Each outrigger of our reach truck is a hollow steel box behind the load wheel, and its front is still open. Please design the piece that closes it. Take the back of the inner channel as datum: the inside of the 10 mm outer wall is 95 mm away. The channel is 190 mm high, and an 8 mm top plate lies on its upper edge. The floor plate, level with the channel's lower edge, is cut afterwards to meet your part. The wheel's hood stands 4 mm ahead of the front ends of wall and top, so nothing may stick out forwards.

The wheel carries up to 26 kN, 84 mm outside the middle of the channel's web. That twist, 2.2 kN·m, enters the box here. Warehouse floor, dust and wet cleaning. We need 400 a year.

The opening fixes the outline: a plain rectangle, 95 x 190 mm, flush with the front ends of wall and top so that the hood keeps its 4 mm. What I can choose is the plate.

The part works as a diaphragm that passes the wheel's twist from the open channel into the closed box. Between the middles of its walls the box measures about 110 x 190 mm, so 2.2 kN·m makes a shear flow of 2.2e6 / (2 x 20,900) = 53 N per mm of edge. In 10 mm plate that is only 5 MPa, or about twice that if the two upright edges alone carry it. Strength would allow less, but 10 mm matches the outer wall, so the welder keeps one setting round the joint and the blanks can be nested in the wall's sheet.

It is laser-cut S355, welded to channel and wall, with no holes. The top plate and the floor plate only butt against it, and wet and dust would creep in there, so both seams must get a bead of sealant after painting, wiped flush at the front.

The part in FreeCAD (millimetres):

```python
"""Outrigger end. y = 0 is midway between channel and outer wall, 47.5 from the channel's back; z = 0 is the ground, and the front face is at x = 212, facing -x."""

import FreeCAD as App
import Part
from FreeCAD import Vector

WHEEL_D = 343
AXLE_Z = WHEEL_D / 2
HALF = 660
OUTRIGGER_X = 212
TRACK_H = 190
TRACK_W = 75
TRACK_Y = 480
TRACK_TOP, TRACK_BACK = AXLE_Z + TRACK_H / 2, TRACK_Y + TRACK_W
OUTRIGGER_BOTTOM = TRACK_TOP - TRACK_H
SKIRT_T = 10
INSIDE_Y = HALF - SKIRT_T

width = INSIDE_Y - TRACK_BACK

result = Part.makeBox(SKIRT_T, width, TRACK_H, Vector(OUTRIGGER_X, -width / 2, OUTRIGGER_BOTTOM))
Part.show(result)
```
